Inside our hydrogen power station, a sheet-metal tray lies over the floor of a plastic case. Four screw bosses rise from that floor into holes in the tray, on the side where the electronics sit. Gas that leaks from the hydrogen bay could creep under the tray and up through those holes, so each one needs closing. The bosses are 12 mm across, with a 1 mm round at the root; the holes are 16 mm. The gap between floor and tray is 6.5 mm. On one side of two of the bosses the floor is flat only as far as 9.5 mm from the boss's axis, and then rounds down with a radius of 5.5 mm. The tray comes down over the bosses with the whole chassis on it, so the seal has to be in place beforehand and find its own fit. A nut on the floor leaves a radius of 16 mm free about one of the bosses. Nothing loads the seal except the closing of the gap. It works from −10 to 40 °C. We need 4,800 a year.

The seal is a flat ring of soft closed-cell foam, squeezed between tray and floor as the chassis comes down. Open cells would let the gas through. Closing the gap this way needs no close fit round the boss.

It is 9 mm thick in a gap of 6.5 mm, a squeeze of 2.5 / 9 = 28%. That leaves some pressure on both faces if the moulded floor or the folded tray is a little out. Where the floor rounds down beside two of the bosses, the squeeze fades toward the ring's rim. At 12 mm from the axis the floor has dropped 0.6 mm, which still leaves (9 − 7.1) / 9 = 21%, so the ring closes there too, on a band about 4 mm wide.

The bore is 14 mm. It clears the 12 mm boss by 1 mm all round, so the ring slips over as the tray is lowered, and it also clears the round at the boss's root. The outside is 28 mm, which gives a band (28 − 16) / 2 = 6 mm wide on the tray round the hole and stays within the free radius of 16 mm.

Rings like this are die-cut from self-adhesive sheet. They stick to the tray's underside before the chassis goes in.

The part in FreeCAD (millimetres):

```python
"""Boss seal. Closes the tray's hole round a boss of the base; squeezed by 28%."""

import FreeCAD as App
import Part
from FreeCAD import Vector

ROOT_R = 1
BOSS_D = 12
BOSS_SEAL_D = 28
BOSS_SEAL_T = 9

bore = BOSS_D + 2 * ROOT_R
across = BOSS_SEAL_D
length = BOSS_SEAL_T

result = Part.makeCylinder(across / 2, length).cut(Part.makeCylinder(bore / 2, length))
Part.show(result)
```
